- Seals the lid of a robot vacuum cleaner's dust bin and holds the lid in place; there is no latch.
- The bin's opening is 160 x 58 mm with 1.9 mm radii at its two front corners. The two rear ones, where a flat bulkhead meets the side walls, are square. Its rim has a 45° lead-in, 0.8 mm wide at the top.
- The lid has a skirt, 156 x 54 mm outside, that hangs 3.2 mm into the opening, centred.
- The seal stays on the lid.
- Inside pressure: up to 700 Pa below the room's.
- The lid weighs about 25 g and is pulled off by hand at every emptying.
- Fine dust, dry.
- Annual quantity 50,000.

Between skirt and opening there is a gap of 2 mm all round. The seal has to fill it, push on both sides and still let a hand pull the lid off. Soft foam does that and forgives moulding tolerances.

I cut a flat ring from 3 mm sheet with a steel-rule die. The ring is 2.8 mm wide, so the gap squeezes it by 0.8 mm, or 29 %. Its outside is 161.6 x 59.6 mm, the same as the top of the lead-in, so it enters without folding over.

In the two square rear corners the ring's outside radius is 1 mm, which gives about 0.7 mm of squeeze across the corner. With the 2.7 mm of the front corners the ring would only just touch the bin there, and air could leak in. The top of the bin's lead-in is rounded to 2.7 mm in the rear corners too, and leaves that 0.7 mm of foam to catch on the flat rim. So I ask the bin's designer to give the top of the lead-in the same 1 mm radius in these two corners.

At 3 mm deep it ends 0.2 mm above the skirt's edge, which protects it. About 2.2 mm of that depth is fully squeezed. At some 3 kPa over 960 mm² it presses on the bin's walls with roughly 3 N. At a friction coefficient of about 0.5 that holds some 1.5 N, against a lid weight of 0.25 N. The actual hold is to be tested. It is glued to the lid.

CAD program (CadQuery, mm):

```python
"""Lid seal. Squeezed between the lid's skirt and the bin, it also holds the lid in.

The front is +y. The origin is level with the bin's rim, 72 mm ahead of the ring's middle.
"""

import cadquery as cq

THIN = 2
BIN_HALF = 82
BIN_FRONT = -41
BULKHEAD_Y = -103
FOAM, SEAL_WIDTH, SEAL_SQUEEZE = 3, 2.8, 0.8
REAR_ROUND = 1                                    # at most, so that the foam fills the bin's square rear corners


def bin_opening(grow=0):
    """The top of the dirt room."""
    half, rear, front = BIN_HALF - THIN + grow, BULKHEAD_Y + THIN - grow, BIN_FRONT - THIN + grow
    r = max(1.9 + grow, 0.5)
    rear_r = min(r, REAR_ROUND)
    return (
        cq.Workplane("XY", origin=(0, rear, -FOAM))
        .box(2 * half, front - rear, FOAM, centered=(True, False, False))
        .edges("|Z and <Y").fillet(rear_r)
        .edges("|Z and >Y").fillet(r)
    )


result = bin_opening(SEAL_SQUEEZE).cut(bin_opening(SEAL_SQUEEZE - SEAL_WIDTH))
```
